Datum: pivot axis; X forward, Y up, Z along the axis (mm).
- Carries a palletizing robot's tool drive, and is kept level by a link.
- Pivot: two taper roller bearings 70 x 125 x 26.25, outer-ring backs at Z 25 and 100; seal 90 x 125 x 12 from Z -14.5. The arm's hub, up to 253 across, lies from Z -214 to -50. The arm's flange, 170 across, reaches Z -30; its screw heads Z -18.
- Link pin at X 515, Y 298: head 86 across, from behind against Z 102, spigot 40, four M8 on a 66 circle, link beyond Z 145. The link's direction runs from 10° above level to 126° below.
- Reducer, from below: vertical axis X 255, seat Y -178, spigot 204, eight M10 on 228.
- Its gears: wheel 172 across, pinion 52, screw heads up to Y -130.
- Motor, from above: axis X 363, seat Y -110, pilot 110, four M8 on 145.
- Also fitted: cable tube 45 through the roof on the reducer's axis; pivot cover on Z 145, three M6 on 228; hose guard under the seat at Z 136, four M8 44 apart; conduit clamp on Z 100 at X 235, Y 203, two M8 68 apart; M6 grease nipples for gears and pivot, and an M6 vent for the gears.
- Loads: 300 kg on the reducer, 2,000 N m about its axis, 2.3 kN m about the pivot.
- Every kilogram costs payload.
- 60 a year.

The piece joins three axes and must hold grease round a pair of gears, yet its weight comes off the payload. A sand casting in A356 gives the hollow shape, and 60 a year pay for its pattern.

The link's lever about the pivot is shortest, 204 mm, when it points 10° up. It then carries 2,300 / 0.204 = 11 kN. A flat frame between Z 100 and 145 takes this from the link lug to the pivot, with a large window where little load runs.

A barrel reaches from the frame to Z -45 and holds the inner bearing and the seal. Its end is bored to 176 mm, which clears the arm's flange.

Below, a table 68 mm high carries the reducer and motor on opposite faces. A core hollows it, and a 180 mm bore leaves 4 mm round the wheel. The roof over the gears is 18 mm thick. The motor's screw holes open into the grease, and the reducer's end 1 mm short of it, so the screws of both are set in sealing compound. The seats are milled from four sides. The table's underside rises toward the far side with its draft, and is cast low enough to leave 3.2 mm to mill at the far edge of the reducer's flange. Cast 2 mm higher, it would leave only 1.2 mm there, too little for a sand casting, which needs about 3 mm.

The part in FreeCAD (millimetres):

```python
"""Wrist."""

import math
import FreeCAD as App
import Part
from FreeCAD import Vector

J4_OUT = 255
FRONT_EAR = (515, 298)
DRAFT = 1.2
STOCK = 3
TOOLING_HOLE = 7.5  # holds a large piece on the machine's table
PITCH = {3: 0.5, 4: 0.7, 5: 0.8, 6: 1, 8: 1.25, 10: 1.5, 12: 1.75, 16: 2, 20: 2.5, 30: 2}


class SMALL:
    """The 1.8 kW servo motor of J4."""
    pilot, bolt, bolt_circle = 110, 8, 145


PILOT_HEIGHT = 5
MOTOR_RING = (2, 2.7, 1.6)  # O-ring round a motor's pilot: cord, and its recess's width and depth


class J4:
    module, pinion, wheel = 2, 24, 84
    circle, bolts, bolt = 228, 8, 10
    body, tube, pinion_room = 204, 45, 58


J4_SPIGOT = 8
J4_GREASE_PORTS = [(-23, -50), (-23, 50)]  # inlet and vent


class TOP:
    """Pivot of the top link."""
    seal = (40, 55, 7)
    head, head_circle, head_screws = 86, 66, 4


TOP_LUG = 43
EYE = True
ROUND_COVER_CIRCLE = 228
WRIST_FACE, WRIST_PARTING, WRIST_BARREL, WRIST_BARREL_END = 145, 100, 206, -45
WRIST_SEAT, WRIST_PAD, WRIST_CHAMBER = -178, -110, (180, -128)
WRIST_FRAME = [(0, 0, 145, EYE), (85, -182, 60), (462, -182, 30), (476, 37, 300), (*FRONT_EAR, 50, EYE), (400, 268, 90), (215, 238, 80)]
WRIST_WINDOW = [(150, -112, 18), (352, -112, 18), (445, 205, 30), (385, 228, 30), (135, 135, 18)]
WRIST_TABLE = [(90, -160.8, 20), (445, -160.8, 20), (445, -127, 20), (90, -127, 20)]  # leaves 3.2 to mill at the far edge of the reducer's flange
WRIST_ROOM, WRIST_ROOM_FLOOR = [(92, -118, 15), (446, -118, 15), (440, 116, 90), (142, 116, 60), (92, -10, 40)], -148
WRIST_TABLE_FAR, WRIST_TABLE_CORNER = -138, 110
WRIST_BEARING = (70, 125, 26.25, 24, 21)
WRIST_SHOULDERS = (25, 100)
STUB_FLANGE = 170
WRIST_BLOCK_SCREWS = (-66, -22, 22, 66)
WRIST_BLOCK_AT = 9 - WRIST_FACE  # from the J4 axis
WRIST_CLAMP, WRIST_NIPPLE = (235, 203, 45), 62
WRIST_GROOVE, WRIST_GROOVE_DEPTH = [(138, 171, 11), (345, 236, 11)], 8
WRIST_HOLES = [(110, -146), (150, -146), (110, -168), (150, -168), (357, -146)]  # tapped for the user's fittings
CLAMP_SCREWS = 34
SLOPE = math.tan(math.radians(DRAFT))
FLIP = App.Rotation(Vector(1, 0, 0), 180)


def polar(radius, angle):
    return radius * math.cos(math.radians(angle)), radius * math.sin(math.radians(angle))


def ring_of(circle, count, start=0):
    """Points on a bolt circle."""
    return [polar(circle / 2, start + 360 * k / count) for k in range(count)]


def on(z, points=((0, 0),), about=(0, 0), under=False):
    """Places on the face at that height, looking up, or down if under."""
    return [App.Placement(Vector(about[0] + x, about[1] + y, z), FLIP if under else App.Rotation()) for x, y in points]


def spans(circles):
    """The straight runs of a belt laid round circles."""
    runs = []
    for (xa, ya, ra), (xb, yb, rb) in zip(circles, circles[1:] + circles[:1]):
        turn = math.atan2(yb - ya, xb - xa) - math.acos((ra - rb) / math.hypot(xb - xa, yb - ya))
        out = Vector(math.cos(turn), math.sin(turn), 0)
        runs.append((Vector(xa, ya, 0) + out * ra, Vector(xb, yb, 0) + out * rb))
    return runs


def belt(circles, z, grow=0):
    """The wire of that belt at the height z."""
    up, edges = Vector(0, 0, z), []
    runs = [(a + up, b + up) for a, b in spans([(x, y, r + grow) for x, y, r in circles])]
    for k, (x, y, r) in enumerate(circles):
        (before, last), (start, end) = runs[k - 1], runs[k]
        if (start - last).Length > 1e-6:
            outward = (last - before).normalize() - (end - start).normalize()
            middle = Vector(x, y, z) + outward.normalize() * abs(r + grow)
            edges.append(Part.Arc(last, middle, start).toShape())
        edges.append(Part.LineSegment(start, end).toShape())
    return Part.Wire(edges)


def rounded(corners):
    """The circles of an outline given by corners (x, y, r) and eyes (x, y, r, EYE)."""
    runs, circles = spans([(c[0], c[1], c[2] if len(c) > 3 else 0) for c in corners]), []
    for k, (x, y, r, *eye) in enumerate(corners):
        a, b = (runs[k - 1][0] - runs[k - 1][1]).normalize(), (runs[k][1] - runs[k][0]).normalize()
        centre = Vector(x, y, 0) + (a + b) * (0 if eye else r / a.cross(b).Length)
        circles.append((centre.x, centre.y, r if eye or b.cross(a).z > 0 else -r))
    return circles


def oblong(width, height, r, at=(0, 0)):
    return [(at[0] + sx * (width / 2 - r), at[1] + sy * (height / 2 - r), r) for sx, sy in ((-1, -1), (1, -1), (1, 1), (-1, 1))]


def disc(d, at=(0, 0)):
    return [(*at, d / 2)]


def slab(circles, root, tip, edge=0):
    """A drafted boss or pocket: the outline holds at the height tip, where its edge is rounded, and widens toward root."""
    height = abs(tip - root)
    if len(circles) == 1:
        x, y, r = circles[0]
        solid = Part.makeCone(r + height * SLOPE, r, height, Vector(x, y, root), Vector(0, 0, 1 if tip > root else -1))
    else:
        solid = Part.makeLoft([belt(circles, root, height * SLOPE), belt(circles, tip)], True, True)
    if edge:
        solid = solid.makeFillet(edge, [e for e in solid.Edges if abs(e.CenterOfMass.z - tip) < 0.01])
    return solid


def prism(circles, low, high):
    return Part.Face(belt(circles, low)).extrude(Vector(0, 0, high - low))


def turned(*corners):
    """A solid of revolution about Z through corners (diameter, height)."""
    points = [Vector(d / 2, 0, z) for d, z in corners]
    return Part.Face(Part.makePolygon(points + points[:1])).revolve(Vector(0, 0, 0), Vector(0, 0, 1), 360)


def cut(part, tool, places):
    """Takes the tool out of the part, at each place."""
    return part.cut([tool.transformed(place.toMatrix()) for place in places])


def hole(d, depth):
    return Part.makeCylinder(d / 2, depth, Vector(0, 0, 0), Vector(0, 0, -1))


def seat(d, depth, lead=1):
    """A bored seat with a lead-in."""
    return turned((0, 0), (d + 2 * lead, 0), (d, -lead), (d, -depth), (0, -depth))


def tapped(d, depth, drilled=None):
    """A tapped hole, drilled three pitches deeper or as deep as stated."""
    core, end = round(d - PITCH[d] + 0.01, 1), drilled or depth + 3 * PITCH[d]
    return turned((0, 0), (d, 0), (d, -depth), (core, -depth), (core, -end), (0, -end - 0.3 * core))


def ring_recess(m):
    return m.pilot + 2 * MOTOR_RING[1]


def motor_seat(m, depth):
    """Takes a motor's pilot and its O-ring."""
    step = MOTOR_RING[2]
    return turned((0, 0), (ring_recess(m), 0), (ring_recess(m), -step), (m.pilot + 1, -step), (m.pilot, -step - 0.5), (m.pilot, -depth), (0, -depth))


def centre_distance(j):
    return j.module * (j.pinion + j.wheel) / 2


UPRIGHT = App.Placement(Vector(0, 0, 0), App.Rotation(Vector(1, 0, 0), -90))  # turns a tool to the reducer's vertical axis: Z becomes Y
WRIST_CLAMP_PLACE = App.Placement(Vector(*WRIST_CLAMP[:2], WRIST_PARTING), App.Rotation(Vector(0, 0, 1), WRIST_CLAMP[2] - 90) * FLIP)
WRIST_NIPPLE_PLACE = App.Placement(
    Vector(-WRIST_BARREL / 2 - (WRIST_NIPPLE - WRIST_BARREL_END) * SLOPE - 0.3, 0, WRIST_NIPPLE),
    App.Rotation(Vector(0, 0, 1), Vector(-1, 0, 0)))
WRIST_TOOLING, WRIST_PAD_SIZE = [(470, 130), (150, 175), (380, 246)], (232, 136, 12, (J4_OUT + centre_distance(J4) - 32, 0))


def wrist_core():
    """The gear room inside the table, open toward the J4 reducer."""
    roof = WRIST_CHAMBER[1] - STOCK
    room = prism(rounded(WRIST_ROOM), WRIST_ROOM_FLOOR, roof)
    mouth = Part.makeCylinder((WRIST_CHAMBER[0] - 8) / 2, roof - (WRIST_SEAT - 30), Vector(J4_OUT, 0, WRIST_SEAT - 30))
    return room.fuse(mouth).removeSplitter().transformed(UPRIGHT.toMatrix())


def wrist_shell():
    far = WRIST_TABLE_FAR
    plan = prism(rounded([(20, -WRIST_FACE, 0), (500, -WRIST_FACE, 0), (462, -far, WRIST_TABLE_CORNER), (125, -far, WRIST_TABLE_CORNER - 30), (90, 30, 0), (20, 25, 0)]), -400, 400)
    part = slab(rounded(WRIST_FRAME), WRIST_PARTING, WRIST_FACE, 6)
    part = part.cut(slab(rounded(WRIST_WINDOW), WRIST_FACE, WRIST_PARTING))
    part = part.cut(slab(WRIST_GROOVE, WRIST_FACE, WRIST_FACE - WRIST_GROOVE_DEPTH, 4))
    part = part.fuse(slab(disc(WRIST_BARREL), WRIST_PARTING, WRIST_BARREL_END, 6)).removeSplitter()
    table = slab(WRIST_TABLE, WRIST_PARTING, far - 5).common(plan.transformed(UPRIGHT.toMatrix()))
    part = part.fuse(table).removeSplitter()
    part = part.cut(slab(disc(110), WRIST_FACE, WRIST_PARTING))
    part = part.cut(slab(disc(110), WRIST_BARREL_END, WRIST_PARTING))
    return part.removeSplitter()


def wrist_casting():
    return wrist_shell().cut(wrist_core())


def make_wrist():
    axis, motor = (J4_OUT, 0), (J4_OUT + centre_distance(J4), 0)
    level = lambda z, points, about=(0, 0), under=False: [UPRIGHT * p for p in on(z, points, about, under)]
    lug = WRIST_FACE - TOP_LUG
    part = wrist_casting()
    part = cut(part, seat(WRIST_BEARING[1], WRIST_FACE - WRIST_SHOULDERS[1]), on(WRIST_FACE))
    part = cut(part, tapped(6, 14), on(WRIST_FACE, ring_of(ROUND_COVER_CIRCLE, 3, 30) + WRIST_HOLES))
    part = cut(part, tapped(6, 10, 56), [WRIST_NIPPLE_PLACE])
    part = cut(part, hole(STUB_FLANGE + 6, 30), on(WRIST_BARREL_END, under=True))
    part = cut(part, seat(WRIST_BEARING[1], WRIST_SHOULDERS[0] - WRIST_BARREL_END - 30), on(WRIST_BARREL_END + 30, under=True))
    part = cut(part, hole(TOP.head + 4, 5), on(lug, [FRONT_EAR]))
    part = cut(part, seat(TOP.seal[0], TOP_LUG), on(lug, [FRONT_EAR], under=True))
    part = cut(part, tapped(8, 18), on(lug, ring_of(TOP.head_circle, TOP.head_screws, 45), FRONT_EAR, True))
    part = cut(part, hole(800, 20), level(WRIST_SEAT, [axis]))
    part = cut(part, seat(J4.body, J4_SPIGOT + 1), level(WRIST_SEAT, [axis], under=True))
    part = cut(part, hole(WRIST_CHAMBER[0], WRIST_CHAMBER[1] - WRIST_SEAT), level(WRIST_SEAT, [axis], under=True))
    part = cut(part, hole(J4.tube, 80), level(WRIST_SEAT, [axis], under=True))
    part = cut(part, tapped(J4.bolt, 22), level(WRIST_SEAT, ring_of(J4.circle, J4.bolts, 22.5), axis, True))
    part = cut(part, tapped(8, 18), level(WRIST_SEAT, [(x, WRIST_BLOCK_AT) for x in WRIST_BLOCK_SCREWS], axis, True))
    part = cut(part, prism(oblong(*WRIST_PAD_SIZE), WRIST_PAD, WRIST_PAD + 15), [UPRIGHT])
    part = cut(part, motor_seat(SMALL, PILOT_HEIGHT + 1), level(WRIST_PAD, [motor]))
    part = cut(part, hole(6, WRIST_PAD - WRIST_CHAMBER[1] + 1), level(WRIST_PAD, J4_GREASE_PORTS, axis))
    part = cut(part, hole(J4.pinion_room, 61), level(WRIST_PAD, [motor]))
    part = cut(part, hole(SMALL.bolt, WRIST_PAD - WRIST_CHAMBER[1] + STOCK), level(WRIST_PAD, ring_of(SMALL.bolt_circle, 4, 45), motor))
    part = cut(part, tapped(8, 18), [WRIST_CLAMP_PLACE * App.Placement(Vector(0, y, 0), App.Rotation()) for y in (-CLAMP_SCREWS, CLAMP_SCREWS)])
    part = cut(part, hole(TOOLING_HOLE, WRIST_FACE - WRIST_PARTING), on(WRIST_FACE, WRIST_TOOLING))
    return part.removeSplitter()


result = make_wrist()
Part.show(result)
```
